- Children's fingers must not reach the drive tyre inside a robot's body; this piece closes it in from above, from both ends and from within.
- Datum: robot's centre on the floor; x outward, y along, z up, mm.
- Tyre: 125 across, 26 wide, centre x 130, z 62.5, moving 9 down and 14 up.
- The motor's side plate moves with it at x 111 to 115: ±64 wide up to z 48, narrowing to ±22 at z 88, at rest.
- Base plate top at z 23, with M4 screws from below at (108.8, ±91.3).
- It also carries a shell ring of under 1 kg, whose lugs lie at z 80 over the same two points, with M4 screws from above.
- Outer shells close the open side: inside radius 157 below z 74, 167 above.
- Rails cross overhead at z 130, y ±45 to ±65.
- 30 a year; left and right are alike after a half turn.

A thin arch with a back wall and two columns is an awkward shape to fold or mill, and 30 a year don't pay for a mould, so it is printed in PA12.

The arch is centred on the wheel at the top of its travel, z 76.5, with an inner radius of 66: 3.5 mm is left round the tyre when the axle is right up. With a 2.5 mm wall the arch passes under the rails with about 2 mm to spare. Its outer edges stop 1 mm short of the shells, which close the remaining side.

The back wall stands at x 112 to 114, where the motor's side plate moves, so it has an opening of that plate's shape, 2 mm larger at each side and cut for the full rise.

By itself, that opening fails to close the tyre in from within: at rest it leaves 16 mm over the plate's top and 13 mm along its slopes, and more when the axle drops, so a child's finger reaches the tyre. A fixed wall can't close it, as only 2 mm lie between side plate and tyre. The axle's designer is therefore asked for a cover of 0.8 mm steel on the side plate's outer face, held under the heads of the motor's screws, which then clear the wheel's hub by 0.5 mm. It is 125 mm wide, round above the axle like the tyre, and straight down to 48 mm below it, with a 13 mm hole for the shaft. The cover moves with the wheel, 1.2 mm from the tyre, and leaves no gap over 5.5 mm: the widest is over the base plate when the axle is right up, 76.5 - 48 - 23 = 5.5 mm. The back wall is 2 mm thick, where the arch has 2.5, to clear the cover by 1 mm. Without the cover the guard doesn't keep fingers out from within, and the robot must not run near children.

Two 12 mm columns stand at the screw points, joined to the arch by 5 mm webs. Each has an M4 insert at both ends, so the same column fixes the guard and carries the ring.

The part in FreeCAD (millimetres):

```python
"""Wheel guard. The left one, at its height above the floor. It shuts the tyre in from above and from both ends, and is open toward the outer shells and, in its back wall, for the motor's side plate."""

import math
import FreeCAD as App
import Part
from FreeCAD import Vector

WALL = 3
BODY_R = 170
BAND_Z = 74
WINDOW_Z = 155
SURROUND_R = 160
PLATE_T = 4
PLATE_Z = 19
PLATE_TOP = PLATE_Z + PLATE_T
WHEEL_D = 125
AXLE_Z = WHEEL_D / 2
AXLE_DROP, AXLE_RISE = 9, 14  # the axle slides on four upright posts, so that the drive's pull leaves the wheels' load as it is
CRADLE_W = 128
CRADLE_KNEE, CRADLE_H, CRADLE_CROWN = 16, 56, 44  # a side plate: upright to its knee, and that wide at its top
CRADLE_Z = PLATE_TOP + AXLE_DROP
GUARD_X, GUARD_T, GUARD_GAP = 112, 2.5, 3.5  # the gap is what is left round the tyre when the axle is right up
GUARD_BACK_T = 2  # the back wall, 1 clear of the cover on the motor's side plate
COLUMN_R, COLUMN_ANGLES, COLUMN_TOP = 142, (40, 140, 220, 320), 80  # the wheel guards' columns, which carry the window ring
INSERT_L = 6  # heat-set inserts: the hole is 1 over the thread and 2 deeper than the insert
SIDES = (-1, 1)
UP = Vector(0, 0, 1)
DOWN = Vector(0, 0, -1)


def polar(r, angle):
    return r * math.cos(math.radians(angle)), r * math.sin(math.radians(angle))


def level(spots, z, way=UP):
    """Places at that height, each a point and the way it faces."""
    return [(Vector(x, y, z), way) for x, y in spots]


def holes(part, places, d, depth):
    """The part with flat-bottomed holes, each down from its place."""
    return part.cut([Part.makeCylinder(d / 2, depth, point, way * -1) for point, way in places])


def insert_holes(part, places, thread):
    return holes(part, places, thread + 1, INSERT_L + 2)


COLUMNS = [polar(COLUMN_R, a) for a in COLUMN_ANGLES]
GUARD_SPOTS = [[(x, y) for x, y in COLUMNS if s * x > 0] for s in SIDES]


def cradle_side(half, lift=0):
    """The corners of the cradle's side plate, as (y, z)."""
    side = [(half, 0), (half, CRADLE_KNEE + lift), (half - (CRADLE_W - CRADLE_CROWN) / 2, CRADLE_H + lift)]
    return side + [(-y, z) for y, z in reversed(side)]


def arch(x, r, z):
    """A round-topped block from x out to the body's radius, its round centred at z."""
    top = Part.Arc(Vector(x, r, z), Vector(x, 0, z + r), Vector(x, -r, z)).toShape()
    legs = Part.makePolygon([Vector(x, -r, z), Vector(x, -r, 0), Vector(x, r, 0), Vector(x, r, z)])
    return Part.Face(Part.Wire([top] + legs.Edges)).extrude(Vector(BODY_R - x, 0, 0))


inner, centre, columns = WHEEL_D / 2 + GUARD_GAP, AXLE_Z + AXLE_RISE, GUARD_SPOTS[1]
low, high = SURROUND_R - WALL - 1, BODY_R - WALL - 1

guard = arch(GUARD_X, inner + GUARD_T, centre).cut(arch(GUARD_X + GUARD_BACK_T, inner, centre))

# the room inside the shells, with its seam on the far side
room = Part.makeCylinder(low, BAND_Z - PLATE_TOP, Vector(0, 0, PLATE_TOP))
room = room.fuse(Part.makeCylinder(high, WINDOW_Z - BAND_Z, Vector(0, 0, BAND_Z)))
guard = guard.common(room.rotated(Vector(0, 0, 0), UP, 180)).removeSplitter()

# way for the cradle's side plate, whose cover closes the rest
corners = [Vector(GUARD_X, y, z) for y, z in cradle_side(inner, CRADLE_Z + AXLE_RISE + 2)]
way_in = Part.Face(Part.makePolygon(corners + corners[:1])).extrude(Vector(GUARD_BACK_T, 0, 0))
guard = guard.cut(way_in).removeSplitter()

# columns
column_h = COLUMN_TOP - PLATE_TOP
for x, y in columns:
    column = Part.makeCylinder(6, column_h, Vector(x, y, PLATE_TOP))
    web = Part.makeBox(2 * GUARD_T, abs(y) - inner, column_h,
                       Vector(GUARD_X - GUARD_T, min(y, math.copysign(inner, y)), PLATE_TOP))
    guard = guard.fuse(column.fuse(web)).removeSplitter()
guard = insert_holes(guard, level(columns, PLATE_TOP, DOWN) + level(columns, COLUMN_TOP), 4)

result = guard.removeSplitter()
Part.show(result)
```
